The push rail of a wheeled microscope stand is a loop of 25.4 mm structural steel tube round the console, and this bar fills the space between the rail's right leg and the console, square to the leg. Measured from the leg's inner flank, the console's thin plastic side is 58 mm away; the rail alone carries the bar, which must not touch that side, even when someone leans on its free end with 150 N. The rail is still uncoated when the bar is fitted, the finished stand is wiped with disinfectant every day, and 300 bars are needed a year.

The bar is a short cantilever on a steel rail, so I make it of S235 tube and weld it on; rail and bar are then coated together. Tube of 19.05 mm with a 2 mm wall is narrower than the rail, which leaves room for the weld on the rail's flank. With 150 N at the end, plug included, the root sees 150 × 55 / 414 = 20 MPa.

The tube is sawn to 52.3 mm. With the 3 mm head of a plastic plug in its free end it reaches 55.3 mm, and stops about 3 mm short of the console. Both ends are cut square. The welded end therefore touches the round rail at only two places of its wall, and the weld has to fill a wedge that grows to about 4 mm at top and bottom. Shaping the end to the rail would close that wedge, but adds a milling step to a part that is otherwise one saw cut. The plug is there for the daily wiping: disinfectant gets into an open end, a 15 mm bore that the coating hardly reaches, and no cloth can dry it through a 3 mm gap. The plug is bought, and is pressed in after coating but before the rail goes onto the stand, since the gap leaves no room for it later. The model shows the tube alone.

CAD program (build123d, mm):

```python
"""Short cross bar."""

from functools import cache
from build123d import *

CONSOLE_X = -96
CONSOLE_HALF = 212
RAIL_D = 25.4
RAIL_X = (-572, 185)


def lathe(outside, inside=(), edge=0.5):
    """The half section of a round piece from steps (diameter, from z, to z), its outer corners chamfered."""
    line = [(d / 2, z) for d, *ends in outside for z in ends]
    line += [(d / 2, z) for d, *ends in inside for z in ends][::-1] or [(0, line[-1][1]), (0, line[0][1])]
    points = [Vector(p) for p, before in zip(line, line[-1:] + line) if p != before]
    sense = sum(a.cross(b).Z for a, b in zip(points, points[1:] + points[:1]))
    broken = []
    for k, p in enumerate(points):
        a, b = p - points[k - 1], points[(k + 1) % len(points)] - p
        if edge and p.X and a.cross(b).Z * sense > 0 and abs(a.dot(b)) < 1e-9 and min(a.length, b.length) > 1.9 * edge:
            broken += [p - a.normalized() * edge, p + b.normalized() * edge]
        else:
            broken.append(p)
    return Plane.XZ * Face(Wire.make_polygon(broken))


BAR_D = 19.05
BAR_WALL = 2
PLUG_HEAD = 3  # of the plastic plug that is pressed into the free end after coating
BAR_ENDS = (CONSOLE_X - CONSOLE_HALF - 1, CONSOLE_X + CONSOLE_HALF + 1)


def cross_bar(length):
    """A bar whose end at z = 0 is welded to the rail."""
    with BuildPart() as bar:
        revolve(lathe([(BAR_D, 0, length)], [(BAR_D - 2 * BAR_WALL, 0, length)], edge=0), Axis.Z)
    return bar.part


@cache
def make_short_cross_bar():
    return cross_bar(RAIL_X[1] - RAIL_D / 2 - BAR_ENDS[1] - PLUG_HEAD)


result = make_short_cross_bar()
```
